In a toy's gearbox this pinion passes on the drive from a slip clutch. Heights are from its lower end.

- It drives a 48-tooth acetal wheel of module 0.5, 20 degree pressure angle and −0.3 profile shift, at 14.5 mm centres. The wheel lies between 3.7 and 6.1 mm up.
- It is fixed to a 2 mm steel shaft with a knurled seat, which steps up to 2.4 mm at 6.6 mm.
- The clutch wheel rests at 6.6 mm and runs loose on the 2.4 mm part. A V groove with 45 degree sides and a flat floor, 0.7 mm deep and 1.86 mm wide at its mouth, crosses its face. A spring presses it down with 3.2 N, and with 1.3 N more for each millimetre that it lifts.
- The clutch must drive up to about 11.5 N mm and then slip without damage.
- 100,000 a year; the teeth are greased, the clutch's faces are not.

Centres of 14.5 mm at module 0.5 leave 10 teeth beside the wheel's 48. So few teeth would be undercut, so they are shifted out by 0.3, which matches the wheel's −0.3.

Acetal suits the sliding clutch and the greased teeth, and the part is moulded complete. At 11.5 N mm the tooth force is 11.5/2.5 = 4.6 N, or about 13 MPa at the root over the 2.4 mm of contact.

The teeth run the full 6.6 mm up to the shaft's step, although the wheel needs only part of that. The 1.94 mm bore so grips the knurl over its whole length. On the upper end two V ridges, one on each side of the bore, fit the clutch wheel's groove. With 3.2 N at 2.2 mm radius, 45 degree sides and dry friction near 0.25, they begin to ride out at about 11.7 N mm. The climb of 0.7 mm raises the spring's force to 4.1 N, so the clutch lets go only at about 15 N mm. The teeth then take 6 N, or about 17 MPa at the root, which acetal stands. But the clutch should slip at about 11.5 N mm, so it lets go some 30% too late, and the spring must change. With 0.7 mm less free length and the same rate it presses with 2.3 N at rest and 3.2 N at the top of the climb. The ridges then begin to climb at about 8.4 N mm, but still drive until they let go at about 11.7 N mm. The ridges are trimmed to the teeth's outline, so they leave the mould with them. A 2.6 mm relief lets the thicker shaft pass between them.

CAD program (build123d, mm):

```python
"""Long pinion."""

import math
from functools import cache
from build123d import *

DRAFT = 1.0
PLAY = 0.2
MODULE, SHIFT, BACKLASH, PRESSURE_ANGLE = 0.5, 0.3, 0.1, 20
PINION = 10
PIN_D = 2
SEAT_STEP = 0.4
GRIP = 0.06
LONG_PINION_Z = 175.2
CLUTCH_Z = 181.8


def lean(height, angle=DRAFT):
    return abs(height) * math.tan(math.radians(angle))


def polar(r, angle, about=(0, 0)):
    return about[0] + r * math.cos(math.radians(angle)), about[1] + r * math.sin(math.radians(angle))


def polygon(points):
    with BuildSketch() as sketch:
        turning = sum(a[0] * b[1] - b[0] * a[1] for a, b in zip(points, [*points[1:], points[0]]))
        Polygon(*(points if turning > 0 else points[::-1]), align=None)
    return sketch.sketch


def post(plane, at, d, h0, h1, draft=DRAFT):
    """A round post or core pin, d across at h0."""
    place = Plane(plane.from_local_coords((*at, h0)), plane.x_dir, plane.z_dir * math.copysign(1, h1 - h0))
    if not draft:
        return Solid.make_cylinder(d / 2, abs(h1 - h0), place)
    return Solid.make_cone(d / 2, d / 2 + math.copysign(lean(h1 - h0, abs(draft)), draft), abs(h1 - h0), place)


def spun(profile):
    """Points (radius, height) revolved about z."""
    with BuildPart() as body:
        with BuildSketch(Plane.XZ):
            add(polygon(profile))
        revolve(axis=Axis.Z)
    return body.part


def tooth_flank(teeth, module, shift, root, tip, backlash=BACKLASH):
    """Radius and half angle of three points on an involute flank."""
    pitch, angle = module * teeth / 2, math.radians(PRESSURE_ANGLE)
    base, involute = pitch * math.cos(angle), lambda a: math.tan(a) - a
    middle = (module * (math.pi / 2 + 2 * shift * math.tan(angle)) - backlash / 2) / (2 * pitch) + involute(angle)
    start = max(base, root)
    return [(r, math.degrees(middle - involute(math.acos(base / r)))) for r in (start, (start + tip) / 2, tip)]


def tooth_edges(flank, root, at=0.0):
    """One tooth, from root to root."""
    up, down = [polar(r, at - a) for r, a in flank], [polar(r, at + a) for r, a in flank[::-1]]
    edges = [Edge.make_three_point_arc(*up), Edge.make_line(up[-1], down[0]), Edge.make_three_point_arc(*down)]
    if flank[0][0] > root + 1e-6:
        edges = [Edge.make_line(polar(root, at - flank[0][1]), up[0]), *edges, Edge.make_line(down[-1], polar(root, at + flank[0][1]))]
    return edges


def shift_of(teeth):
    """Pinions are shifted out, wheels in by as much."""
    return SHIFT if teeth < 17 else -SHIFT


def tip_radius(teeth, module=MODULE):
    return module * (teeth / 2 + 1 + shift_of(teeth))


def root_radius(teeth, module=MODULE):
    return tip_radius(teeth, module) - 2.25 * module


def toothed(root, teeth, back=None):
    """An outline of teeth, each (flank, angle), joined along the root; a sector is closed through the point `back`."""
    edges = []
    for (flank, at), (next_flank, next_at) in zip(teeth, [*teeth[1:], teeth[0]]):
        a, b = polar(root, at + flank[0][1]), polar(root, next_at - next_flank[0][1])
        edges += [*tooth_edges(flank, root, at), *(Wire.make_polygon([a, back, b], close=False).edges() if back and next_at < at else [Edge.make_line(a, b)])]
    return Face(Wire(edges))


@cache
def spur(teeth, module=MODULE, first=0.0, missing=None):
    """A spur gear's outline, with a tooth at the angle `first`."""
    root = root_radius(teeth, module)
    flank = tooth_flank(teeth, module, shift_of(teeth), root, tip_radius(teeth, module))
    return toothed(root, [(flank, first + k * 360 / teeth) for k in range(teeth) if k != missing])


def add_teeth(teeth, z0, z1, *kind):
    extrude(Plane.XY.offset(z0) * spur(teeth, *kind), amount=z1 - z0)


def add_bore(d, z0, z1, lead=0.25):
    """A hole along z with a lead-in at both mouths."""
    add(spun([(0, z0), (d / 2 + lead, z0), (d / 2, z0 + lead), (d / 2, z1 - lead), (d / 2 + lead, z1), (0, z1)]), mode=Mode.SUBTRACT)


LONG_PINION_L = CLUTCH_Z - LONG_PINION_Z


def clutch_dogs(play=0.0):
    """Two V ridges across a hub, which ride out of their grooves under overload."""
    with BuildPart() as dogs:
        with BuildSketch(Plane.YZ):
            Polygon((-0.9 - play, 0), (0.9 + play, 0), (0.2 + play, 0.7), (-0.2 - play, 0.7), align=None)
        extrude(amount=tip_radius(PINION) - 0.1 + 4 * play, both=True)
    return dogs.part


with BuildPart() as pinion:
    add_teeth(PINION, 0, LONG_PINION_L)
    add(clutch_dogs().moved(Pos(0, 0, LONG_PINION_L)) & Solid.extrude(spur(PINION), (0, 0, 10)))
    add(post(Plane.XY, (0, 0), PIN_D + SEAT_STEP + PLAY, LONG_PINION_L, LONG_PINION_L + 1, 0), mode=Mode.SUBTRACT)
    add_bore(PIN_D - GRIP, 0, LONG_PINION_L, 0.1)

result = pinion.part
```
